A belt drive on the nose of a dispensing robot's arm turns close to the operator's hands and must be closed in, 100 times a year. It stands on a plate 120 mm wide, 125 long and 6 thick, with M3 threads in both long edges at mid-thickness, 25 and 110 mm from its front; from the plate's underside the pulleys reach 33 mm up, side covers end 3 mm below, and the arm's cover begins 136.5 mm behind the plate's front with its top 21 mm below. In front, a lifting head plate passes 13 mm ahead of the plate's edge, and behind it guide blocks rise to 2 mm above the plate's underside, or 5.4 mm if they crush their stop.

Each wall ends where its neighbour begins, so front, sides and rear have different depths. I bend a box from 1.5 mm steel with its top 50 mm above the plate's underside, which leaves about 15 mm over the pulleys.

The front wall stands 11 mm ahead of the plate, 2 mm behind the moving head plate. It stops 6 mm above the underside, because the guide blocks come up to 5.4 mm there in a crash. A plain wall would leave a slot 9.5 mm wide between itself and the plate's front edge, open from below whenever the head is lowered, and a fingertip could reach the pulley and belt less than 20 mm above it. So the wall's lower edge has a lip folded back toward the plate, 10 mm deep from the wall's outer face and with its underside 6 mm up, which leaves a gap of 1 mm to the plate and 1.5 mm to each side wall. The sides reach 2.5 mm below the underside and meet the side covers with a 0.5 mm gap. The rear wall goes down 21 mm to the level of the arm's cover and closes the step.

Inside it is 120.2 mm wide, with 0.1 mm a side for powder coat. Four M3 screws through the sides hold it, so it lifts straight off when the belt needs tightening.

The model, in CadQuery:

```python
"""Z hood. Its top is z = 0, 50 above the plate's underside; y runs to the rear, with the plate's front edge at y = 420."""

import cadquery as cq

SIDES = (-1, 1)
CLEAR = {3: 3.4, 4: 4.5, 5: 5.5, 6: 6.6, 8: 9, 12: 13.5}  # ISO 273 medium
CORNER_GAP = 0.5


def grid(xs, ys):
    return [(x, y) for x in xs for y in ys]


def both(half):
    return (-half, half)


THIN = 1.5
DECK_Z = 728
EAR_Z = 88
BRIDGE_T = 16
BRIDGE_Z = DECK_Z + EAR_Z + BRIDGE_T
ARM_Z = BRIDGE_Z + 30
ARM_X = 60
ARM_COVER_Z = (33, 103)
COVERED_X = ARM_X + 0.1  # the inside of the arm's cover and the Z hood, with room for their powder coat
Z_BODY_Z = (850, 986)
Z_PLATE_T = 6
HOOD_Y, HOOD_Z, HOOD_SCREWS = (409, 556), 1036, (445, 530)
HOOD_LIP = 10  # from the front wall's outer face back toward the plate, to keep fingers from the belt


def block(x, y, z):
    size = (abs(x[1] - x[0]), abs(y[1] - y[0]), abs(z[1] - z[0]))
    return cq.Workplane("XY").box(*size).translate((sum(x) / 2, sum(y) / 2, sum(z) / 2))


def bend(body, middles, radius):
    """Rounds the edges whose midpoints are given."""
    edges = [body.edges(cq.selectors.NearestToPointSelector(p)).val() for p in middles]
    return body.newObject(edges).fillet(radius)


x, (front, rear) = COVERED_X + THIN, HOOD_Y
middle = (front + rear) / 2
front_z = 992 - HOOD_Z
rear_z = ARM_Z + ARM_COVER_Z[1] - HOOD_Z
side_z = Z_BODY_Z[1] - 2.5 - HOOD_Z

# top with the front wall, its lip and the rear wall
lengthwise = (
    cq.Workplane("YZ")
    .polyline([
        (front + HOOD_LIP, front_z),
        (front, front_z),
        (front, 0),
        (rear, 0),
        (rear, rear_z),
        (rear - THIN, rear_z),
        (rear - THIN, -THIN),
        (front + THIN, -THIN),
        (front + THIN, front_z + THIN),
        (front + HOOD_LIP, front_z + THIN),
    ])
    .close()
    .extrude(x - 2 * THIN, both=True)
)
lengthwise = bend(lengthwise, [(0, front, front_z), (0, front, 0), (0, rear, 0)], 2 * THIN)
lengthwise = bend(
    lengthwise,
    [(0, front + THIN, front_z + THIN), (0, front + THIN, -THIN), (0, rear - THIN, -THIN)],
    THIN,
)

# top with the side walls
crosswise = (
    cq.Workplane("XZ", origin=(0, middle, 0))
    .polyline([
        (-x, side_z),
        (-x, 0),
        (x, 0),
        (x, side_z),
        (x - THIN, side_z),
        (x - THIN, -THIN),
        (THIN - x, -THIN),
        (THIN - x, side_z),
    ])
    .close()
    .extrude((rear - front) / 2 - 2 * THIN, both=True)
)
crosswise = bend(crosswise, [(s * x, middle, 0) for s in SIDES], 2 * THIN)
crosswise = bend(crosswise, [(s * (x - THIN), middle, -THIN) for s in SIDES], THIN)

part = lengthwise.union(crosswise)

# ears that close the corners below the bends
ear_x = both(x - THIN - CORNER_GAP)
part = part.union(block(ear_x, (front, front + THIN), (front_z + 2 * THIN, -2 * THIN)))
part = part.union(block(ear_x, (rear - THIN, rear), (rear_z, -2 * THIN)))
for s in SIDES:
    part = part.union(block((s * (x - THIN), s * x), HOOD_Y, (side_z, -2 * THIN)))

# screw holes through both side walls
screws = (
    cq.Workplane("YZ")
    .pushPoints(grid(HOOD_SCREWS, (Z_BODY_Z[1] + Z_PLATE_T / 2 - HOOD_Z,)))
    .circle(CLEAR[3] / 2)
    .extrude(x + 1, both=True)
)

result = part.cut(screws)
```
